Fixed gear pins in a small servo end in glass-filled nylon. Each of these three ends needs a seat that spreads the pin's load and gives the gear a face to run against.

- Pin: hardened steel, 1.995 mm, pushed in by hand and standing without shake.
- Holes in the nylon: 4.0 mm across. One is 1.1 mm deep, two are 1.3 mm deep. Their mouths are chamfered, 0.3 mm deep in the shallow hole and 0.2 mm in the others.
- The face that the gear runs against must stand 0.3 mm proud of the shallow hole's mouth, and just proud of the others.
- Side load at the worst end: 220 N at stall.
- The gears turn in grease, at up to 3,800 rpm.
- It must stay put when the pin is pulled out for service.
- 60,000 a year, one pattern for all three places.

The worst end is in a 1.3 mm hole. The chamfered mouth takes 0.2 mm of that depth and the bush's own chamfer 0.15 mm, so 0.95 mm bears. A bare 2 mm pin on that length would press on the nylon with 220 / (2 × 0.95) = 116 MPa. Through a 4 mm bush the nylon sees 220 / (4 × 0.95) = 58 MPa.

Brass C360 turns cleanly and runs well against a greased steel gear. Bore, outside and thrust face are cut in one chucking, so they are true to each other. The length of 1.4 mm gives the 0.3 mm step in the shallow hole and a slight one in the others, so one part serves all three.

The outside is knurled to 4.04 mm and holds in the 4.0 mm hole by its press. The bore is 2.0 mm, 0.005 mm over the pin. A 0.15 mm chamfer leads the bush into the nylon, and a countersink in the thrust face leads the pin into the bush.

The model, in build123d:

```python
"""Pin bush."""

from functools import cache
from build123d import *

UP = (Align.CENTER, Align.CENTER, Align.MIN)
PIN_BORE = 2
BORE_SINK = 0.15
BUSH_D = 4.04
BUSH_L = 1.4


@cache
def make_pin_bush():
    """Its seat is knurled."""
    with BuildPart() as bush:
        Cylinder(BUSH_D / 2, BUSH_L, align=UP)
        chamfer(bush.edges().group_by(Axis.Z)[0], BORE_SINK)
        with Locations((0, 0, BUSH_L)):
            CounterSinkHole(PIN_BORE / 2, PIN_BORE / 2 + BORE_SINK, counter_sink_angle=90)
    return bush.part


result = make_pin_bush()
```
